Wire wound round the poles of a stepper motor has to turn across each end of the iron core without touching it. One insulator lies on each end. Heights are from the core's end face, radii from the shaft axis.
- Twelve poles, 30° apart, 7 wide; slots between radius 36.9 and 49
- Peg holes 2.6 across, on a 98 circle at 60° and 240°, on pole centrelines; the same at both ends
- 0.5 mm slot liners beside the poles stand 1.5 high
- 41 turns of 1.0 mm wire per pole, in five layers from radius 37.9 to 48.5
- A shield's hub, 69.5 across, stands inside the ring
- Room outside: 51 from the axis at the flats; 15 high
- 325 V, 130 °C, varnished
- 12,000 a year

A bare pole end would cut the enamel, so every pole gets a half-round nose of 3.5 mm radius on a 1.5 mm base. The base is level with the slot liners, which closes the corner between them.

I mould the ring in flame-retardant nylon with 30% glass, parted at the face that lies on the core. The noses are hollow from that side, with walls of about 1.3 mm along their flanks, so they do not sink there as they cool. The hollow stops short of the pegs, which leaves each nose 2.85 mm thick at the rim. It may sink a little at that end, which harms neither the wire nor the fit.

On the inside a guard 9 mm high keeps the wire out of the bore. It starts at radius 35.6, clear of the shield's hub. On the outside a twelve-sided rim, 7 mm high, holds the coils in and stays within the 51 mm room.

Two pegs, 2.5 mm across and 2.5 long, set the angle. They lie opposite each other on pole centrelines, so one mould serves both ends.

The part in build123d (millimetres):

```python
"""End insulator."""

import math
from build123d import *

TIE_ANGLE = 30
FREE_CORNER = 90 - TIE_ANGLE  # angle of the first peg
POLES = 12
POLE_STEP = 360 / POLES
POLE_W = 7
SHOE_BACK = 36.9
SHOE_HALF = 6.9
SLOT_FLOOR = 49
SLOT_R = 0.6
PEG_CIRCLE = 98
INSULATOR_T = 1.5
INSULATOR_WALL = 1.3
GUARD_H = 9
RIM_H = 7
PEG = (2.5, 2.5)  # diameter, length
MOULD_DRAFT = 1


def slope(degrees):
    return math.tan(math.radians(degrees))


def turned(x, y, degrees):
    c, s = math.cos(math.radians(degrees)), math.sin(math.radians(degrees))
    return x * c - y * s, x * s + y * c


def rounded_outline(corners):
    """A face from corners (x, y) or (x, y, radius)."""
    with BuildSketch(mode=Mode.PRIVATE) as outline:
        with BuildLine():
            Polyline(*[c[:2] for c in corners], close=True)
        make_face()
        for radius in sorted({c[2] for c in corners if len(c) > 2}):
            spots = [Vector(c[:2]) for c in corners if c[2:] == (radius,)]
            fillet([v for v in outline.vertices() if any((Vector(v) - p).length < 1e-4 for p in spots)], radius)
    face = outline.face()
    return face if face.normal_at().Z > 0 else -face


def drafted(sketch, z0, z1, draft, end_radius=0):
    """Each face of the sketch drawn from z0 to z1, narrowing by the draft, with its far edge rounded."""
    solids = []
    for face in sketch.faces():
        face = Pos(0, 0, z0) * (face if face.normal_at().Z * (z1 - z0) > 0 else -face)
        solid = Solid.extrude_taper(face, (0, 0, z1 - z0), draft)
        if end_radius:
            solid = solid.fillet(end_radius, solid.faces().sort_by(Axis.Z)[-1 if z1 > z0 else 0].edges())
        solids.append(solid)
    return solids


def twelve_sided(flat, radius):
    return rounded_outline([(*turned(flat, flat * slope(POLE_STEP / 2), k * POLE_STEP), radius) for k in range(POLES)])


def discs(spots, diameter):
    with BuildSketch(mode=Mode.PRIVATE) as circles:
        with Locations(*spots):
            Circle(diameter / 2)
    return circles.sketch


PEGS = [turned(PEG_CIRCLE / 2, 0, FREE_CORNER + a) for a in (0, 180)]

half, guard, wall = POLE_W / 2, SHOE_BACK - INSULATOR_WALL, INSULATOR_WALL
with BuildPart(mode=Mode.PRIVATE) as pole:
    # a hollow round nose for the wire, and a guard that keeps it out of the bore
    with BuildSketch(Plane.YZ.offset(SHOE_BACK - wall / 2)):
        with Locations((0, INSULATOR_T)):
            Circle(half)
            Rectangle(POLE_W, INSULATOR_T, align=(Align.CENTER, Align.MAX))
        Rectangle(2 * POLE_W, POLE_W, align=(Align.CENTER, Align.MAX), mode=Mode.SUBTRACT)
    extrude(amount=SLOT_FLOOR - SHOE_BACK + wall)
    add(drafted(rounded_outline([(guard, -SHOE_HALF), (SHOE_BACK, -SHOE_HALF), (SHOE_BACK, SHOE_HALF), (guard, SHOE_HALF)]), 0, GUARD_H, MOULD_DRAFT))
    with BuildSketch(mode=Mode.PRIVATE) as hollow:
        with Locations(((SHOE_BACK + PEG_CIRCLE / 2 - PEG[0] / 2) / 2, 0)):
            RectangleRounded(PEG_CIRCLE / 2 - PEG[0] / 2 - SHOE_BACK - 0.6, POLE_W - 2 * wall, 1.8)
    add(drafted(hollow.sketch, 0, INSULATOR_T + half - wall - 0.3, 2 * MOULD_DRAFT, 1.5), mode=Mode.SUBTRACT)
with BuildPart() as insulator:
    add(drafted(twelve_sided(SLOT_FLOOR + wall, 2), 0, RIM_H, MOULD_DRAFT))
    add(drafted(twelve_sided(SLOT_FLOOR, SLOT_R), 0, RIM_H, -MOULD_DRAFT), mode=Mode.SUBTRACT)
    with PolarLocations(0, POLES):
        add(pole.part)
    add(drafted(discs(PEGS, PEG[0]), 0, -PEG[1], MOULD_DRAFT, 0.4))

result = insulator.part
```
